- Keeps three sprung contacts free to move inside the plug face of a mains adapter, while PVC is moulded round it at 15 MPa.
- Datum: its rear face, on the plug's axis; z runs forward, y up.
- The plug's face lies 22.4 mm forward, and is 23 x 15.7 mm with bevelled upper corners. The PVC needs at least 1 mm all round.
- Blades of 2 x 4 mm enter from the front at (-7, -2), (0, 2) and (7, -2), through PVC slots of 2.7 x 5.2 mm.
- Each contact is 4.2 mm wide, 4.4 mm high and reaches from 0.5 to 17.1 mm forward. Its floor is uppermost, 2.6 to 3.2 mm above the blade's centre, and ends at 8.7 mm. Pulling a blade out drags the contact forward with up to 17 N.
- A cap closes the rear. Its two square pegs, 2.6 mm over corners and 3 mm long, stand at (-4.7, 4) and (4.7, 4).
- 200,000 a year.

Melt pressure on thin walls decides the shape. The housing is 21 mm wide at the rear, which leaves 0.95 mm outside the outer pockets, behind their 0.3 mm lead-ins. The pockets are round-ended, 5.1 x 6.6 mm, so the wall works as an arch: about 15 x 3.5 / 0.95 = 55 MPa in compression. Glass-filled PBT bears that and stays stiff in the hot melt.

It is injection moulded with the pockets open to the rear, where the contacts enter. A rib in each pocket's crown starts 8.9 mm forward. The contact's floor meets it after 0.2 mm, so the leaf tips never act as a stop.

At the front, windows 2.3 mm wide guide the blades and take their side load. Each has a funnel from 2.7 x 5.2 mm, which also seats the body mould's blades and keeps melt out.

A trough 6 mm wide underneath leads melt to the plug's face. The pegs' corners crush in round seats of 2.4 mm.

The part in CadQuery (millimetres):

```python
"""Contact housing."""

import cadquery as cq

PITCH, EARTH_OFF = 14, 4
POLES = [(-PITCH / 2, -EARTH_OFF / 2), (0, EARTH_OFF / 2), (PITCH / 2, -EARTH_OFF / 2)]
DRAFT = 0.6
NOSE_W = 23
NOSE_H = 15.7
NOSE_BEVEL_R = 4.5
NOSE_R = 2.5
SLOT_W, SLOT_H = 2.7, 5.2
SMALL_R = 0.5
CHANNEL_L = 4.4
BARREL_L = 3
BARREL_GAP = 0.8
CHANNEL_REAR = -BARREL_L - BARREL_GAP
CHANNEL_FRONT = CHANNEL_REAR - CHANNEL_L
SKIN = 1.3
FLANK_SKIN = 1
HOUSING_L, HOUSING_FRONT, HOUSING_BEVEL, TROUGH_W, TROUGH_H = 20.2, 2.8, 4.5, 6, 3
POCKET_W, POCKET_H, POCKET_UP, WINDOW_W, WINDOW_H, FUNNEL = 5.1, 6.6, 0.25, 2.3, 4.4, 0.4
CONTACT_IN = 0.5
RIB_W = 1
RIB_Z = 2.5
PLAY = 0.1
SEAT_D = 2.4
PEG_L = 3
LEAD = 0.3
PEGS = [(-4.7, 4), (4.7, 4)]
POCKETS = [(x, z + POCKET_UP) for x, z in POLES]


def six_sided(w, h, bevel, r_bevel, r_square):
    """The keyed outline of the coupler."""
    half = [(w / 2, -h / 2), (w / 2, h / 2 - bevel), (w / 2 - bevel, h / 2)]
    points = half + [(-x, y) for x, y in half[::-1]]
    return (
        cq.Sketch()
        .polygon(points + points[:1])
        .vertices("not <Y")
        .fillet(r_bevel)
        .reset()
        .vertices("<Y")
        .fillet(r_square)
        .reset()
    )


def housing_outline():
    return six_sided(NOSE_W - 2 * FLANK_SKIN, NOSE_H - 2 * SKIN, HOUSING_BEVEL, NOSE_BEVEL_R - SKIN, NOSE_R - FLANK_SKIN)


def housing_block():
    return (
        cq.Workplane("XY")
        .placeSketch(housing_outline())
        .extrude(HOUSING_L, taper=DRAFT)
        .faces(">Z")
        .edges()
        .fillet(SMALL_R)
    )


def housing_outside():
    """The trough underneath leads the body's melt to the nose's face, so that the thin skin fills at a low pressure."""
    trough = (
        cq.Workplane("XY", origin=(0, SKIN - NOSE_H / 2, HOUSING_L))
        .placeSketch(cq.Sketch().rect(TROUGH_W, 2 * TROUGH_H).vertices().fillet(TROUGH_H - SMALL_R).reset())
        .extrude(-HOUSING_L, taper=DRAFT)
    )
    return housing_block().cut(trough)


def windows():
    """They guide the blades, and take side loads before a leaf meets its pocket. Their funnels seat the housing in the body's mould."""
    window = (
        cq.Workplane("XY", origin=(0, 0, HOUSING_L))
        .rect(SLOT_W, SLOT_H)
        .workplane(offset=-FUNNEL)
        .rect(WINDOW_W, WINDOW_H)
        .workplane(offset=FUNNEL - HOUSING_FRONT)
        .rect(WINDOW_W, WINDOW_H)
        .loft(ruled=True)
    )
    return [window.translate((x, y, 0)) for x, y in POLES]


def make_housing():
    """z = 0 is the open rear. The pockets are round-ended, so that their walls bear the body's shot as arches."""
    deep, stop = HOUSING_L - HOUSING_FRONT, CONTACT_IN - CHANNEL_FRONT + 2 * PLAY
    pockets = (
        cq.Workplane("XY")
        .pushPoints(POCKETS)
        .slot2D(POCKET_H, POCKET_W, 90)
        .pushPoints(PEGS)
        .circle(SEAT_D / 2 - 0.1)
        .extrude(deep, taper=DRAFT)
    )
    # a rib in each pocket's crown stops the contact's floor when a blade is pulled out
    ribs = (
        cq.Workplane("XY", origin=(0, 0, deep))
        .pushPoints([(x, z + RIB_Z + SKIN / 2) for x, z in POLES])
        .rect(RIB_W + 2 * PLAY, SKIN)
        .extrude(stop - deep, taper=DRAFT)
    )
    # straight seats for the cap's pegs
    seats = cq.Workplane("XY").pushPoints(PEGS).circle(SEAT_D / 2).extrude(PEG_L + LEAD)
    housing = housing_outside().cut(pockets).union(ribs).cut(seats)

    # the pockets' mouths are the longest wires of the rear face but for its outline
    housing = housing.faces("<Z").wires().sort(lambda w: w.Length())[-4:-1].edges().chamfer(LEAD)
    for window in windows():
        housing = housing.cut(window)
    return housing


result = make_housing()
```
